This part hangs a robot's gripper from its wrist servo. Measure down from the servo's output face, on the wrist axis. The output is 24 mm in diameter and stands 2 mm from its case. It has a 6 mm pilot 1.5 mm long and three M2.5 threads 6 mm deep, on a 9 mm radius. The gripper's two side walls have their inner faces 18.5 mm from the axis; each is held by M2.5 screws 9 mm down and 8.5 mm to either side of the middle. A third wall lies 17.8 mm from the axis, at right angles to them. The gripper's own servo begins 13 mm down. The wrist gives 3.5 N m at its peak, and the gripper lifts 0.5 kg, 85 mm below the output. Make 300 a year, for indoor use.

There are only 13 mm between the two servos, and both sets of screws must fit in them. I use a block 37 × 35 mm and 10 mm thick under a round boss 26 mm in diameter and 2.5 mm high. It ends 12.5 mm down, 0.5 mm above the gripper's servo.

The three wrist screws are sunk from below until 3.5 mm of metal is left under their heads. An M2.5 × 8 screw then has 4.5 mm in the servo, and its head stays well inside the block. At 3.5 N m each screw's share is 3.5 / 0.009 / 3 = 130 N.

The side walls screw into the block's edges, with threads 5.8 mm deep. These small threads carry the whole hand and may be undone for repairs, so I choose 6061-T6 over plastic.

Boss, pilot and outline are milled in one holding, then the counterbores from the other side, and the edge holes in a jig. The hub is painted black, with the boss's face, all holes and the two edges under the side walls masked. A coat 0.03 mm thick would take 0.06 mm off the pilot's bore, which then no longer goes onto the servo, and would clog the small threads.

The model, in OpenSCAD:

```openscad
/* Wrist hub. z = 0 is the wrist servo's output face and z points down, so the boss is drawn below the block.
   The jaw's pivot is the axis of the gripper's own servo, at z = 30.5. */

$fn = 96;
eps = 0.01;

FOREARM = 95.5;

// M2.5 screws
PITCH = 0.45;
CLEAR = 2.9;
COUNTERBORE = 5;
LEAD_IN = 0.4;

ARM_SIDE = 44;
SERVO = 35;
SERVO_LENGTH = 37;
SERVO_STAND = 2;
SERVO_OUTPUT = 24;
SERVO_BOLTS = 9;
SERVO_SPIGOT = 6;
FOREARM_PLATE = 4;
WRIST_DROP = ARM_SIDE / 2 + FOREARM_PLATE + SERVO_LENGTH;  // elbow to the wrist servo's front face
HUB_TOP = FOREARM - WRIST_DROP - SERVO_STAND;  // over the jaw's pivot, like the three below
HUB_LOW = 18;
PALM_TOP = 28;
PALM_SCREW = [8.5, 21.5];

// A hole down from z = 0.
module drilled(d, depth) {
    translate([0, 0, -depth])
        cylinder(d = d, h = depth + eps);
}

// Blind threads, with the tap drill's run-out under them.
module tapped(d, depth) {
    drilled(d, depth);
    drilled(d - PITCH, depth + 2 * PITCH);
}

// Screw hole under the seat of its head, and room for the head above.
module recessed(clear, head, depth, above) {
    drilled(clear, depth + eps);
    cylinder(d = head, h = above);
}

// A bore that fits, up from z = 0 and through, with its lead-in.
module seat(d, depth) {
    translate([0, 0, -eps]) {
        cylinder(d = d, h = depth + 2 * eps);
        cylinder(r1 = d / 2 + LEAD_IN + eps, r2 = d / 2, h = LEAD_IN + eps);
    }
}

module oblong(w, h, r) {
    offset(r = r)
        square([w - 2 * r, h - 2 * r], center = true);
}

// The pilot and bolt holes for a small servo's output that lies against z = 0.
module servo_seat(height, bearing) {
    seat(SERVO_SPIGOT, height);
    for (a = [0, 120, 240])
        rotate([0, 0, a])
            translate([SERVO_BOLTS, 0, bearing])
                recessed(CLEAR, COUNTERBORE, bearing, height);
}

difference() {
    union() {
        translate([0, 0, HUB_TOP - PALM_TOP])
            linear_extrude(PALM_TOP - HUB_LOW)
                oblong(SERVO_LENGTH, SERVO, 1.5);
        cylinder(d = SERVO_OUTPUT + 2, h = HUB_TOP - PALM_TOP + eps);
    }
    servo_seat(HUB_TOP - HUB_LOW, bearing = 3.5);
    for (s = [-1, 1], y = [-PALM_SCREW[0], PALM_SCREW[0]])
        translate([s * SERVO_LENGTH / 2, y, HUB_TOP - PALM_SCREW[1]])
            rotate([0, s * 90, 0])
                tapped(2.5, 5.8);
}
```
